A welding cable, 18 mm across, runs up the outside of a robot's upper arm. It needs a bed that keeps it off the casting and leads it in gently from the shoulder, where it moves with every swing.

Datum: the centre of the lower of two machined pads; x up the arm, z outward. The pads are 18 × 60 mm, at x = 0 and 200, each with two M6 threads at y = ±20.

The cable is held by P-clips with M5 screws at y = −15. Two are at x = 110 and 294, where the cable lies parallel to the arm. The third is at x = −91, 22 mm out from the pads, where it arrives at 15° from outside.

The cable weighs roughly 1 kg per metre. Spatter reaches it. 500 a year.

The clip positions describe the part: a long flat bed with its lower end turned outward by 15°. That is a single fold in a strip, so I use laser-cut S235, powder coated.

At 5 mm the sheet takes M5 threads directly, with a full diameter of engagement, and no nuts are needed behind it. The same thickness keeps the overhanging ends stiff. The upper one reaches 106 mm past the second pad's centre.

The strip is 76 mm wide and overhangs the pads by 8 mm on each side. The bend lies at x = −28, just below the first pad, with a 6 mm inside radius. From there the tail runs 80 mm along the cable's incoming direction, and its clip holds the cable without a kink.

The clips sit 15 mm off the centre line, and four plain 6.6 mm holes take the M6 screws.

The strip ends 14 and 12 mm past the screws of the outer clips, under a cable that moves. The laser cuts these ends square, and their sharp edges would wear through its insulation, so the outward edge of both ends is ground to a radius of 2 mm before coating.

The part in FreeCAD (millimetres):

```python
"""Cable tray. x counts from the shoulder's axis, so the centre of the lower pad is at x = 290; z = 0 is the face of the pads.

TRAY_THREADS alone is given in the arm's axes, where -y points outward and z runs across the tray.
"""

import math
import FreeCAD as App
import Part
from FreeCAD import Vector

CLEAR = {3: 3.4, 4: 4.5, 5: 5.5, 6: 6.6, 8: 9, 10: 11, 12: 13.5, 16: 18}
X, Y, Z = Vector(1, 0, 0), Vector(0, 1, 0), Vector(0, 0, 1)


def rim(points):
    """Edges of a closed outline through (point, corner radius); radius 0 leaves the corner sharp."""
    corners = []
    for (before, _), (p, r), (after, _) in zip(points[-1:] + points[:-1], points, points[1:] + points[:1]):
        if r == 0:
            corners.append([p])
            continue
        u, v = (before - p).normalize(), (after - p).normalize()
        half = math.acos(u.dot(v)) / 2
        corners.append([p + u * (r / math.tan(half)), p + (u + v).normalize() * (r / math.sin(half) - r), p + v * (r / math.tan(half))])
    edges = []
    for corner, following in zip(corners, corners[1:] + corners[:1]):
        if len(corner) == 3:
            edges.append(Part.Arc(*corner).toShape())
        edges.append(Part.LineSegment(corner[-1], following[0]).toShape())
    return edges


def drilled(d, depth, out, spots):
    """Through holes from the spots on the upper face, with 1 mm to spare at both ends."""
    return [Part.makeCylinder(d / 2, depth + 2, p + out, out * -1) for p in spots]


TRAY_Y = -210
TRAY_PADS = (290, 490)
TRAY_THREADS = [(x, TRAY_Y, z) for x in TRAY_PADS for z in (-20, 20)]
TRAY_KINK, TRAY_LEAN, TRAY_TAIL, TRAY_END, TRAY_THICK = 262, 15, 80, 596, 5
TRAY_WIDTH, TRAY_RADIUS = 76, 6
TRAY_EDGE = 2  # radius of the outward edge at both ends, where the cable moves; ground before coating
TRAY_RAMP = App.Placement(Vector(TRAY_KINK, 0, TRAY_THICK / 2), App.Rotation(Y, TRAY_LEAN))
TRAY_LOW_CLIP = drilled(5, TRAY_THICK, TRAY_RAMP.Rotation.multVec(Z), [TRAY_RAMP.multVec(Vector(14 - TRAY_TAIL, -15, TRAY_THICK / 2))])
TRAY_CLIPS = drilled(5, TRAY_THICK, Z, [Vector(x, -15, TRAY_THICK) for x in (400, TRAY_END - 12)])
TRAY_HOLES = drilled(CLEAR[6], TRAY_THICK, Z, [Vector(x, z, TRAY_THICK) for x, _, z in TRAY_THREADS])

side, half = -TRAY_WIDTH / 2, TRAY_THICK / 2
shift = half * math.tan(math.radians(TRAY_LEAN / 2))
profile = [
    (TRAY_RAMP.multVec(Vector(-TRAY_TAIL, side, half)), TRAY_EDGE),
    (Vector(TRAY_KINK + shift, side, TRAY_THICK), TRAY_RADIUS),
    (Vector(TRAY_END, side, TRAY_THICK), TRAY_EDGE),
    (Vector(TRAY_END, side, 0), 0),
    (Vector(TRAY_KINK - shift, side, 0), TRAY_RADIUS + TRAY_THICK),
    (TRAY_RAMP.multVec(Vector(-TRAY_TAIL, side, -half)), 0),
]
part = Part.Face(Part.Wire(rim(profile))).extrude(Y * TRAY_WIDTH)

result = part.cut(TRAY_HOLES + TRAY_LOW_CLIP + TRAY_CLIPS)
Part.show(result)
```
